Users watch an enclosed pipetting robot through its door, which slides straight up. This job is the window pane, one per door, 150 doors a year.

It goes on the front of a flat metal door frame, 572 mm wide. Measured from the door's lower edge, the frame ends at 608 mm, and its window runs from 288 to 539 mm, 516 wide and centred. Below, a white panel covers the frame up to 109 mm, and a grey panel, 5 mm thick, covers it from 111 to 263 mm. The pane should continue its surface with a narrow seam and show no other border. Its side and top edges will be visible.

Counterweights balance a door of about 4 kg in all; the pane may take 1.3 kg of that. The chamber holds water-based reagents. The machine is wiped with 70% ethanol, but a separate cleaning rule for the pane is acceptable if it is stated.

Clear cast acrylic, 5 mm thick, matches the grey panel's surface without packing. The pane weighs 57.2 x 34.3 x 0.5 cm x 1.19 g/cm³ = 1.17 kg, within its 1.3. Glass of the same size would weigh about 2.45 kg and upset the door's balance.

It is laser-cut, which leaves acrylic with a clean, clear edge. That matters because the pane covers the whole upper frame, 572 x 343 mm, and its edges are in view. The corners have a radius of 1 mm.

The lower edge lies at 265 mm, leaving a 2 mm seam above the grey panel. Round the window the pane overlaps the frame by 28 mm at the sides, 23 below and 69 above. That is room for a bond all round, so it needs no holes, from which acrylic tends to crack.

One request is met only with a rule: 70% ethanol can craze acrylic, so this pane must be wiped with water.

The model, in CadQuery:

```python
"""Door pane, lying flat with its front face up, at Z = 0.

Y runs up the door from the pane's lower edge, which is 265 mm above the door's.
"""

import cadquery as cq

DOOR_W = 572
DOOR_H = 608
SKIN = 5
WHITE_H, GREY_H, SEAM = 109, 152, 2
PANE_Z = WHITE_H + GREY_H + 2 * SEAM
PANE_H = DOOR_H - PANE_Z

result = (
    cq.Workplane("XY", origin=(0, PANE_H / 2, -SKIN))
    .rect(DOOR_W, PANE_H)
    .extrude(SKIN)
    .edges("|Z")
    .fillet(1)
)
```
